A servo's second compound gear turns on a fixed 1.5 mm steel pin and rests on a 3.6 mm post, whose top is height 0. Around the post, below -2.0 mm, stands a fixed tower 6.8 mm across. The neighbouring axis is 9.0 mm away. On it the driving gear has a wheel below -5.1 mm and a pinion from there to -2.5 mm (11 teeth, module 0.3, 25°, shift +0.3). Above follows the driven gear: a pinion of 7.25 mm over its tips from -2.5 to 1.65 mm, then the wheel to be driven, up to 4.55 mm (35 teeth, module 0.4, 25°, shift -0.4). A fixed boss limits the height at 4.75 mm. Stall brings in 13 mN m and sends out 52 mN m, at up to 510 rpm in grease. 100,000 a year.

The tower occupies the place where a plain gear's hub would be, so this gear becomes a hat. The brim is a 49-tooth wheel, 1.7 mm thick, from -4.65 to -2.95 mm, with 0.45 mm free above and below. The crown is 9.8 mm across, which passes the neighbour's pinion with 0.47 mm to spare. Its hollow, 7.9 mm at the mouth, clears the tower by 0.55 mm. The crown's top is 1.2 mm thick and rests on the post.

A ten-tooth pinion of module 0.4 stands on the crown and ends at 4.55 mm, leaving 0.2 mm of float. It carries 52 / 2 = 26 N; I estimate 38 MPa at its roots before notch effects, which acetal bears as an occasional load.

It is moulded with both sets of teeth in one half of the tool. The gates feed dimples 0.4 mm deep under the wheel, so their stubs can't rub on the gear below.

The model, in CadQuery:

```python
"""Second gear. Its z = 0 is the wheel's underside, 4.65 mm below the post's top; first_z, second_z, third_z and gears_top count from the servo's underside."""

from math import acos, cos, pi, radians, sin, tan
import cadquery as cq

draft = 0.5
lead_in, root_r = 0.3, 0.4
mesh_2 = (0.3, 11, 49, 0.3, 25, 1.0, 0.04)  # 8 N, 30 / 34 MPa; acetal yields at 65
mesh_3 = (0.4, 10, 35, 0.4, 25, 0.9, 0.04)  # 26 N, 38 / 54 MPa; the glass-filled nylon of the last two gears bears 105
root_height = 0.45  # of the teeth's round roots, in widths of the tooth gap at its narrowest
gear_gap = 0.45  # between wheels that overlap
pin_d = 1.5
gear_play = 0.03
first_face, second_face, third_face, final_face = 0.8, 1.7, 2.9, 3.7
first_z = 23.5
second_z = first_z + first_face + gear_gap
third_z = second_z + second_face + gear_gap
third_wheel_z = final_face + gear_gap
gears_top = third_z + third_wheel_z + third_face
second_h = gears_top - second_z
crown_d, crown_wall, crown_top_t = 9.8, 0.95, 1.2
second_crown_h = second_h - third_face - gear_gap
gates, gate_d = 3, 0.7  # a ring of pin gates feeds each compound gear; no gate lies on a running face
second_gate_r = 5.4
gate_dimple_d, gate_dimple_h, gate_stub_h = 1.8, 0.4, 0.3


def level(z):
    return cq.Workplane("XY", origin=(0, 0, z))


def circles_at(body, z, radius=None):
    """The circles that lie level at z; with radius, only those of that size."""
    return body.edges("%CIRCLE").filter(
        lambda e: abs(e.Center().z - z) < 1e-4 and (radius is None or abs(e.radius() - radius) < 0.1)
    )


def polar(r, angle):
    return r * cos(angle), r * sin(angle)


def gear_sketch(z, module, teeth, shift, pressure_angle, addendum, thinning, meshes_at=0):
    """Involute spur teeth with round roots, tangent to the flanks. A tooth points along +x, or, with meshes_at=180, a gap along -x."""
    alpha = radians(pressure_angle)
    pitch_r = module * teeth / 2
    base_r, tip_r, root_r = pitch_r * cos(alpha), pitch_r + module * (addendum + shift), pitch_r - module * (1.25 - shift)
    half_tooth = (pi / 2 + 2 * shift * tan(alpha) - thinning / module) / teeth + tan(alpha) - alpha
    low_r = max(base_r, root_r)
    gap = 2 * low_r * (pi / teeth - half_tooth + tan(acos(base_r / low_r)) - acos(base_r / low_r))
    foot_r = root_r + root_height * gap
    start_r = max(base_r, foot_r)
    radii = [start_r + (tip_r - start_r) * (k / 4) ** 1.5 for k in range(5)]
    flank = [(r, half_tooth - tan(acos(base_r / r)) + acos(base_r / r)) for r in radii]
    if start_r - foot_r > module / 20:
        flank = [(foot_r, flank[0][1])] + flank
    step = 2 * pi / teeth
    first = pi + step / 2 if meshes_at else 0
    outline = level(z)
    for k in range(teeth):
        mid = first + k * step
        rising = [polar(r, mid - half) for r, half in flank]
        falling = [polar(r, mid + half) for r, half in reversed(flank)]
        outline = (
            outline.spline(rising)
            .lineTo(*falling[0])
            .spline(falling)
            .tangentArcPoint(polar(flank[0][0], mid + step - flank[0][1]), relative=False)
        )
    return outline.close()


def pinion_sketch(z, mesh, meshes_at=0):
    module, teeth, _, shift, pressure_angle, addendum, _ = mesh
    return gear_sketch(z, module, teeth, shift, pressure_angle, addendum, 0, meshes_at)


def wheel_sketch(z, mesh, meshes_at=0):
    module, _, teeth, shift, pressure_angle, _, backlash = mesh
    return gear_sketch(z, module, teeth, -shift, pressure_angle, 1, backlash, meshes_at)


hollow_h = second_crown_h - crown_top_t
gear = wheel_sketch(0, mesh_2, meshes_at=180).extrude(second_face)
crown = level(second_face).circle(crown_d / 2).extrude(second_crown_h - second_face, taper=2 * draft)
gear = gear.union(crown).faces(">Z").edges().fillet(crown_wall / 2)
gear = gear.union(pinion_sketch(second_crown_h, mesh_3, meshes_at=180).extrude(second_h - second_crown_h))

# The crown's hollow covers the deck's tower
gear = gear.cut(level(0).circle(crown_d / 2 - crown_wall).extrude(hollow_h, taper=2 * draft))
gear = circles_at(gear, second_face, crown_d / 2).fillet(root_r / 2)
gear = circles_at(gear, hollow_h).fillet(root_r)

# The pin's hole is entered from below
from_below = cq.Workplane(cq.Plane(origin=(0, 0, hollow_h), xDir=(1, 0, 0), normal=(0, 0, -1)))
gear = (
    gear.copyWorkplane(from_below)
    .pushPoints([(0, 0)])
    .cskHole(pin_d + gear_play, pin_d + 2 * lead_in, 90, second_h)
)

# The stubs of the gates are sunk in dimples under the wheel
dimples = level(0).polarArray(second_gate_r, 0, 360, gates).circle(gate_dimple_d / 2).extrude(gate_dimple_h)
stubs = level(gate_dimple_h).polarArray(second_gate_r, 0, 360, gates).circle(gate_d / 2).extrude(-gate_stub_h)
gear = gear.cut(dimples).union(stubs)

result = gear
```
